A robot arm stands on a welded stand, and this part is the stand's foot on a concrete floor. It carries four legs of 180 mm square steel tube with 16 mm corners, centred 300 mm behind and 220 mm ahead of the robot's vertical axis, and 208 mm to each side. The legs are welded on, and a second plate closes their tops. In a hard stop the robot tips the stand with about 20 kN m in any direction. The foot may cover 500 mm ahead of and behind the axis and 450 mm to each side, in a workshop with coolant on the floor. 1,000 are needed a year.

The foot has to spread 20 kN m into concrete, so I place the anchors as far out as the floor area sensibly allows. Six 22 mm holes take M20 anchors in two rows 680 mm apart, with 780 mm between the end pairs. Tipping lengthways, the end pairs carry 20 / (2 × 0.78) = 12.8 kN an anchor. Tipping sideways, the rows of three carry 20 / (3 × 0.68) = 9.8 kN an anchor. The worst tip is toward a corner, and the anchor at the opposite corner then carries √(12.8² + 9.8²) = 16.1 kN. Each hole lies 42 mm outside the legs' flanks, which leaves room for the nut, a wrench and the weld.

The plate is 860 × 760 × 20 mm, of S235 because it welds readily. A corner anchor pulls about 60 mm from the leg's corner and bends the plate there to roughly 65 MPa. Plasma cuts the outline and the holes are drilled. An 8.5 mm hole under each leg lets hot air out while the closed tube is welded. The stand is painted afterwards. Left open to the floor, these four holes would let in coolant that creeps under the plate, and it could rust the legs from their bare insides. So each is filled with coolant-proof sealant after painting, flush with the underside, before the stand is set down.

CAD program (CadQuery, mm):

```python
"""Riser foot."""

import cadquery as cq


def grid(xs, ys):
    return [(x, y) for x in xs for y in ys]


RISER_FOOT_T = 20
LEG_SPOTS = grid((-300, 220), (-208, 208))
ANCHOR_HOLES = grid((-430, -40, 350), (-340, 340))

result = (
    cq.Workplane("XY", origin=(-470, -380, 0))
    .box(390 + 470, 380 + 380, RISER_FOOT_T, centered=False)
    .edges("|Z")
    .fillet(20)
    .faces(">Z")
    .workplane(origin=(0, 0, 0))
    .pushPoints(ANCHOR_HOLES)
    .hole(22)
    .pushPoints(LEG_SPOTS)
    .hole(8.5)  # they vent the closed legs in welding, and are filled with sealant after painting
)
```
